A foam cargo box hangs under a drone on four studs. We need the facing on its roof that the studs stand on, 100 a year.

Datum: the middle of the stud pattern. The studs are at (±26, ±60), with 7 mm shanks and 18 mm flanges that press on this part from above; nuts under the roof pull them down. The foam is flat for at least 90 mm to either side, 100 mm forward (toward −y) and 97 mm aft, but for openings on its −x side: slots of 7 × 43 mm at (−82, −71) and (−82, 65), one from x −72 to −66 and y −11.5 to 33, and a recess from x −84 outward between y −15.5 and 9.5.

Two plastic guide blocks, each 15 × 40 mm, must be carried from x 63 to 78 on both sides, centred on y 0; they steer the box into the drone's rack. The rack's floor ends up 2.5 mm above this part, with screw heads 2.4 mm high and 5.5 mm across at (±52, ±82), (−15, −34) and (−15, 14). Four more at (±47, −56) and (±47, 46) are 2.2 mm high and 7.6 mm across, and two at (±3.25, −88.5) are 2.3 mm high and 5 mm across with their washers.

When the drone's parachute opens, the studs are pushed sideways with 400 N in all. Rain and rough handling are normal.

Foam alone would let each stud lean and work its hole larger. A metal sheet ties the four together, so they share the side load, and spreads their flanges' pressure.

It is 1.5 mm 6061-T6, laser-cut and anodised. Each stud brings 100 N sideways; on a 7 mm shank that is 100 / (7 × 1.5) = 9.5 MPa of bearing pressure, so thicker sheet would only add weight. The stud holes are 7.3 mm.

The plate is 196 mm long and 154 mm wide. Beside the guide blocks it widens to 176 mm, so each block stands wholly on metal with 10 mm beyond its outer edge. The blocks are bonded on, which keeps the underside flat on the foam.

The rack's 2.4 mm screw heads would come within 0.1 mm of the surface, so four 8 mm holes and the middle window let them pass. The 2.2 mm heads clear the sheet by 0.3 mm. The two 2.3 mm heads would clear it by only 0.2 mm, near a front edge that a knock can bend up, so they pass into a slot, 16 mm wide and 8 mm long, at (0, −88.5). It leaves at least 1.5 mm round them. A 108 × 88 mm window in the middle and a smaller one between each pair of studs take out metal that carries little. Corners are rounded for the hands.

The model, in FreeCAD:

```python
"""Box plate."""

import math
import FreeCAD as App
import Part
from FreeCAD import Vector

FLOOR_SCREWS = [(x, y) for x in (-52, 52) for y in (-82, 82)]
STUDS = [(x, y) for x in (-26, 26) for y in (-60, 60)]
STUD_SHANK_D = 7
BOX_PLATE_T = 1.5
BOX_PLATE_Y = (-100, 96)
UP = Vector(0, 0, 1)


def both_sides(half):
    """A whole outline from its +x half."""
    return [*half, *((-p[0], *p[1:]) for p in reversed(half) if p[0])]


def outline(corners):
    """A face from corners (x, y) or (x, y, radius)."""
    edges, runs = [], []
    for before, here, after in zip(corners[-1:] + corners[:-1], corners, corners[1:] + corners[:1]):
        p, r = Vector(here[0], here[1], 0), here[2] if len(here) > 2 else 0
        a = (Vector(before[0], before[1], 0) - p).normalize()
        b = (Vector(after[0], after[1], 0) - p).normalize()
        half = a.getAngle(b) / 2
        if r:
            middle = p + (a + b).normalize() * (r / math.sin(half) - r)
            runs.append((p + a * (r / math.tan(half)), middle, p + b * (r / math.tan(half))))
        else:
            runs.append((p, None, p))
    for (start, middle, end), following in zip(runs, runs[1:] + runs[:1]):
        if middle is not None:
            edges.append(Part.Arc(start, middle, end).toShape())
        if (following[0] - end).Length > 1e-6:
            edges.append(Part.LineSegment(end, following[0]).toShape())
    return Part.Face(Part.Wire(edges))


def rectangle(x0, x1, y0, y1, r=0):
    return outline([(x0, y0, r), (x1, y0, r), (x1, y1, r), (x0, y1, r)])


def holes(points, d, depth):
    return [Part.makeCylinder(d / 2, depth, Vector(x, y, 0)) for x, y in points]


edge = both_sides([(77, BOX_PLATE_Y[0], 12), (77, -46, 3), (88, -38, 3), (88, 38, 3), (77, 46, 3), (77, BOX_PLATE_Y[1], 12)])
plate = outline(edge).extrude(UP * BOX_PLATE_T)

cuts = []
for window in ((-54, 54, -44, 44), (-13, 13, 54, 80), (-13, 13, -80, -54)):
    cuts.append(rectangle(*window, 8).extrude(UP * BOX_PLATE_T))
cuts.append(rectangle(-8, 8, -92.5, -84.5, 3).extrude(UP * BOX_PLATE_T))  # for the two screw heads near the front edge
cuts += holes(STUDS, STUD_SHANK_D + 0.3, BOX_PLATE_T)
cuts += holes(FLOOR_SCREWS, 8, BOX_PLATE_T)
cuts += holes([(x, 35) for x in (-82, 82)], 4, BOX_PLATE_T)

result = plate.cut(cuts)
Part.show(result)
```
